It drives the air of a robot vacuum cleaner. Datum: inlet plate's face on the fan axis, z toward the motor.

**What it works with**
- Inlet plate at z 0 with a 28 mm port, filled by a grille of 4 mm square holes with 1.4 mm bars: about 340 mm² is open.
- Housing: its wall comes to 28.0 mm from the axis at the closest; back wall at z 17.8.
- Motor shaft: 2.3 mm, knurled, ending at z 4. The motor's boss ends at z 18.3.
- Rotation: clockwise seen from the motor's side, 14,000 rpm.

**What it must do**
- Build about 1,000 Pa with the inlet sealed and move 4 l/s with it open, on 7 mN m.
- Hold on the shaft at 12 mN m without slipping.
- Run for years in filtered but humid room air.

60,000 are needed a year.

Pressure grows with the square of tip speed, so the wheel takes nearly all the room: 54 mm, 1 mm short of the housing. At 14,000 rpm the tips run at 39.6 m/s, and ρu² is 1,880 Pa. The 1,000 Pa asked for needs a coefficient of 0.53, to be tested.

Nine blades, 1.1 mm thick and 8 mm high, start at 12 mm radius, inside the port's edge, and curve back against the rotation. That limits the torque when the inlet is open. They stand on a single 1.5 mm disc at the back. The front is open and runs 0.8 mm from the plate, so a plain two-part mould makes the wheel without a glued shroud.

PA6 is tough, which suits blades held at one edge. Even if the whole centrifugal force bent a blade, its root near the tip would see about 11 MPa.

The hub's 2.25 mm bore grips the knurled shaft over about 12 mm.

The part in FreeCAD (millimetres):

```python
"""Impeller."""

import math
import FreeCAD as App
import Part
from FreeCAD import Vector

DRAFT = 0.6
TIGHT = 0.05
VOLUTE_DEPTH = 17.8
IMPELLER_D, BLADES, BLADE_Z = 54.0, 9, (0.8, 8.8)
FAN_SHAFT_D = 2.3
BLADE_T = 1.1
X, Z = Vector(1, 0, 0), Vector(0, 0, 1)


def polar(r, angle):
    return Vector(r * math.cos(math.radians(angle)), r * math.sin(math.radians(angle)), 0)


def spread(height):
    """How far a drafted side moves over a height."""
    return height * math.tan(math.radians(DRAFT))


def blade_end(centre, point, lean, y):
    """A block whose drafted side, through the arc's centre and the point, bounds one end of the blade."""
    out = point - centre
    angle = math.degrees(math.atan2(out.y, out.x))
    block = Part.makeBox(40, 40, 20, Vector(0, y, -5))
    block.Placement = App.Placement(
        Vector(centre.x, centre.y, BLADE_Z[0]), App.Rotation(Z, angle) * App.Rotation(X, lean)
    ) * block.Placement
    return block


r, (z0, z1) = IMPELLER_D / 2, BLADE_Z
top = VOLUTE_DEPTH - 1.5

# The blade has its size at its tip, z0, and widens to its root at the disc
start, end = polar(12, 0), polar(r - 0.55, 45)
circle = Part.Circle(start, polar(19.5, 29), end)
centre, radius = circle.Center, circle.Radius
base = Vector(centre.x, centre.y, z0)
grow = spread(z1 - z0)
outer, inner = radius + BLADE_T / 2, radius - BLADE_T / 2
blade = Part.makeCone(outer, outer + grow, z1 - z0, base)
blade = blade.cut(Part.makeCone(inner, inner - grow, z1 - z0, base))
blade = blade.common(blade_end(centre, start, DRAFT, 0))
blade = blade.common(blade_end(centre, end, -DRAFT, -40))
blades = [blade.rotated(Vector(0, 0, 0), Z, 360 * k / BLADES) for k in range(BLADES)]

disc = Part.makeCylinder(r, 1.5, Vector(0, 0, z1))
boss = [
    Part.makeCone(3, 3 + spread(z1 - 4), z1 - 4, Vector(0, 0, 4)),
    Part.makeCone(3, 3 - spread(top - z1), top - z1, Vector(0, 0, z1)),
]
body = disc.multiFuse(boss + blades).removeSplitter()

# Cored hole with a lead-in
bore = (FAN_SHAFT_D - TIGHT) / 2
body = body.cut(Part.makeCylinder(bore, top - 4, Vector(0, 0, 4)))
body = body.cut(Part.makeCone(bore, bore + 0.3, 0.3, Vector(0, 0, top - 0.3)))

result = body.removeSplitter()
Part.show(result)
```
